The handlebar of a walk-behind farm vehicle passes through a hollow stem on the console. Two side walls of that stem carry the bar. Design one wall that serves on either side.

Datum: its lower front corner; sizes run back, then up.
- Stands on the console's flat top.
- Front sheet: rises 58 mm, then slopes to a point 27 mm back and 80 mm up. Rear sheet: 135 mm back. The stem's top is at 80 mm.
- Handlebar: 22 mm tube, at 40 and 55 mm.
- Switch lead: grommet for a 12 mm hole, at 63 and 22 mm.
- Switch cover: two M4 screws from outside, at 70 and 113 mm back, 70 mm up. No spanner reaches inside.
- Load: when someone pulls one grip with 300 N, 820 N from the bar in any direction square to it, or 150 N along it.
- Rain and spray; 300 a year.

The front, rear and console sheets set the outline, so the choices left are the sheet and its holes. I use 2 mm S235, laser-cut flat and welded to its neighbours and to the bar, then powder-coated.

The bar's hole is 22.3 mm, so that the tube slides through both walls before it is welded. Pressed against the hole's edge, 820 N gives 820 / (22 x 2) = 19 MPa. A pull along the bar bends the wall: even if only its foot held it, 150 N would give 150 x 55 / (135 x 2² / 6) = 92 MPa. S235 yields at 235 MPa, so 2 mm is enough. Nearly 14 mm of metal remains between that hole and the top edge.

The cover's screws need threads, and 2 mm is too thin to tap for M4. The two holes are therefore 5.4 mm, for press-in nuts that need no spanner behind them. The lead's hole is 12 mm. With no bends, the same blank serves left and right.

CAD program (CadQuery, mm):

```python
"""Stem cheek. One of two that carry the handlebar.

y runs back and z up. The brief's datum, the lower front corner, lies at y = -325, z = 702; the sheet's middle is x = 0.
"""

import cadquery as cq

SHEET = 2
CLINCH_HOLE = {4: 5.4, 5: 6.4, 6: 8.7}
CONSOLE_Z = (645, 702)
STEM_Y = (-325, -190)
STEM_TOP = 782
BROW = (27, 22)
STEM_LEAD = (-262, 724)
BAR_AT = (-285, 757)
BAR_D = 22
BOX_SCREWS = [(-255, 772), (-212, 772)]
LEAD_HOLE = 12

STEM_FACE = [(STEM_Y[0] + BROW[0], STEM_TOP), (STEM_Y[0], STEM_TOP - BROW[1]), (STEM_Y[0], CONSOLE_Z[1])]

piece = (
    cq.Workplane("YZ")
    .polyline([*STEM_FACE, (STEM_Y[1], CONSOLE_Z[1]), (STEM_Y[1], STEM_TOP)])
    .close()
    .extrude(SHEET / 2, both=True)
)

bores = (
    cq.Workplane("YZ")
    .pushPoints([BAR_AT]).circle((BAR_D + 0.3) / 2)
    .pushPoints([STEM_LEAD]).circle(LEAD_HOLE / 2)
    .pushPoints(BOX_SCREWS).circle(CLINCH_HOLE[4] / 2)
    .extrude(SHEET, both=True)
)

result = piece.cut(bores)
```
